In the turntable of a small robot arm, a ball bearing 42 mm across sits in a bore in the floor, and a piece above and an identical one below must pinch its outer ring; that makes 4,000 pieces a year. From the bearing's axis, the outer ring's face runs from 37.8 to 42 mm diameter with a 0.3 mm broken edge, while a circlip whose lugs reach 38.6 mm diameter turns relative to it directly above the bearing. Three M3 screws at 25.5 mm radius, at 0 and plus and minus 127 degrees, draw the two pieces together, and 1.2 N m of tipping reaches them through the bearing.

The bore is the size that matters. It must clear the 38.6 mm circlip lugs and still cover the outer ring. At 39.6 mm it leaves 0.5 mm a side to the lugs and bears on about 0.9 mm of the ring's face, inside the broken edge. The tipping moment across 42 mm is only 1.2 / 0.042 = 29 N, so that narrow land is enough.

Everything lies in one plane, so the piece is cut flat by laser from 1.9 mm 5052-H32 and needs no bend or machining. The ring itself is 47 mm across. Three ears of 3.6 mm radius reach out to the screws and leave 1.9 mm round each 3.4 mm hole, with 2 mm fillets where they join. The piece is the same from both faces, so one part serves above and below.

The part in OpenSCAD (millimetres):

```openscad
// Retaining ring.

$fn = 192;

T = 1.9;
M3_CLEAR = 3.4;
RING_D = 47;
RING_BORE = 39.6;
RING_EAR_R = 3.6;
RING_BLEND = 2;
POST_R = 25.5;
POST_ANGLES = [-127, 127, 0];

eps = 0.01;

module at_posts() {
    for (a = POST_ANGLES)
        translate([POST_R * cos(a), POST_R * sin(a)])
            children();
}

module outline() {
    // Blend the inner corners between the ring and its ears
    offset(r = -RING_BLEND)
        offset(delta = RING_BLEND)
            union() {
                circle(d = RING_D);
                at_posts() circle(r = RING_EAR_R);
            }
}

module ring() {
    difference() {
        linear_extrude(height = T) outline();
        translate([0, 0, -eps]) {
            cylinder(h = T + 2 * eps, d = RING_BORE);
            at_posts() cylinder(h = T + 2 * eps, d = M3_CLEAR);
        }
    }
}

ring();
```
